In a strapping tool, the last part of the hand lever's squeeze works the strap cutter, and this piece passes that motion on. It turns with the lever, let into the far face of an aluminium hub 46 mm across, round a 22 mm collar and at most 5.5 mm deep; the floor of the tool leaves a radius of 25.2 mm, and the tool's side wall stands about 1 mm off the far face. Seen from the hub's axis, with angles counted from the lever's arm, clockwise as one faces the far face, the tip of the hardened blade lever waits at a radius of 23.5 mm and 195 degrees when the squeeze, which turns the hub anticlockwise in this view, has gone 12 degrees, and must then be pushed through 16 degrees more with about 0.8 kN. The yearly need is 20,000.

An aluminium finger cast on the hub would wear against a hardened lever, so this is a separate piece of sintered steel, hardened to 52 HRC. Everything is one outline in two thicknesses along the press axis, with a common flat face.

A 2.2 mm ring with a 22.3 mm hole centres it on the collar. Outside the ring a rim, 5.2 mm thick and from 15 to 22.6 mm in radius, runs from 82 to 216 degrees. Let into a matching pocket, this sector is the key: 0.8 kN at 23 mm is 18 Nm, and it goes into the hub through the sector's ends, with no screw or pin. The tool's side wall keeps the piece from sliding out: it can move only about 1 mm, and the rim sits 5.2 mm deep.

The finger reaches 24.7 mm, which leaves 0.5 mm to the floor. Its nose has a 1.5 mm radius, so it slides along the blade lever, and a notch ahead of it gives the lever's tip room.

The model, in OpenSCAD:

```openscad
/*
Cutter hook.

The origin is on the hub's axis, in the common flat face, which lies outward in the hub's far face.
X runs along the lever's arm and Z into the hub, so angles run anticlockwise here.
*/

$fn = 192;
eps = 0.01;

function polar(r, angle, about = [0, 0]) =
    [about[0] + r * cos(angle), about[1] + r * sin(angle)];

HUB_R = 23;
HUB_FAR = -8.9;
COLLAR_R = 11;
RIM_R = 22.6;
RIM_START = 82;
RIM_FROM = -3.7;
RIM_FILLET = 0.8;
RIM_INNER = 15;
HOOK_T = 2.2;
FINGER_R = 24.7;
FINGER_NOSE = 1.5;
FINGER_ANGLE = 200;
FINGER_END = 216;
NOTCH = [[-21.85, 0.2, 0.8], [-20.3, -1.6, -1], [-21, -4.9, -1.5]];

rim_t = RIM_FROM - HUB_FAR;
nose = [each polar(FINGER_R - FINGER_NOSE, FINGER_ANGLE), FINGER_NOSE];
back = [each polar(FINGER_R - FINGER_NOSE, FINGER_END - 6), FINGER_NOSE];

// The angle at which the belt leaves wheel a and meets wheel b
function side(a, b) =
    atan2(b[1] - a[1], b[0] - a[0])
    - acos((a[2] - b[2]) / norm([b[0] - a[0], b[1] - a[1]]));

// The outline of a belt that runs anticlockwise round [x, y, r]: r = 0 is a corner, r < 0 a hollow.
module belt(wheels) {
    n = len(wheels);
    polygon([
        for (i = [0 : n - 1])
            let (
                w = wheels[i],
                start = side(wheels[(i + n - 1) % n], w),
                end = side(w, wheels[(i + 1) % n]),
                turn = w[2] < 0 ? -((start - end + 720) % 360) : (end - start + 720) % 360,
                steps = w[2] == 0 ? 0 : ceil(abs(turn) * $fn / 360)
            )
            for (k = [0 : steps])
                polar(w[2], start + turn * k / max(steps, 1), w)
    ]);
}

// The part of the hub that the hook's rim and finger take
module rim_sector() {
    polygon([[0, 0], polar(40, RIM_START), [-40, 40], polar(40, FINGER_END)]);
}

// The waste outside the fillet at the rim's start
module rim_corner() {
    tilt = asin(RIM_FILLET / (RIM_R - RIM_FILLET));
    centre = polar(RIM_R - RIM_FILLET, tilt);
    rotate(RIM_START)
        difference() {
            polygon([
                [centre[0], -eps],
                [RIM_R + 1, -eps],
                polar(RIM_R + 1, tilt),
                centre
            ]);
            translate(centre) circle(r = RIM_FILLET);
        }
}

module hook_rim() {
    difference() {
        linear_extrude(rim_t)
            difference() {
                intersection() {
                    belt([
                        [0, 0, RIM_R],
                        each NOTCH,
                        nose,
                        back,
                        [each polar(HUB_R, FINGER_END + 1), 0]
                    ]);
                    rim_sector();
                }
                rim_corner();
            }
        // Above the collar, the rim is open inside
        translate([0, 0, HOOK_T]) cylinder(r = RIM_INNER, h = rim_t);
    }
}

difference() {
    union() {
        hook_rim();
        // Collar
        cylinder(r = RIM_INNER, h = HOOK_T);
    }
    translate([0, 0, -1]) cylinder(r = COLLAR_R + 0.15, h = rim_t + 2);
}
```
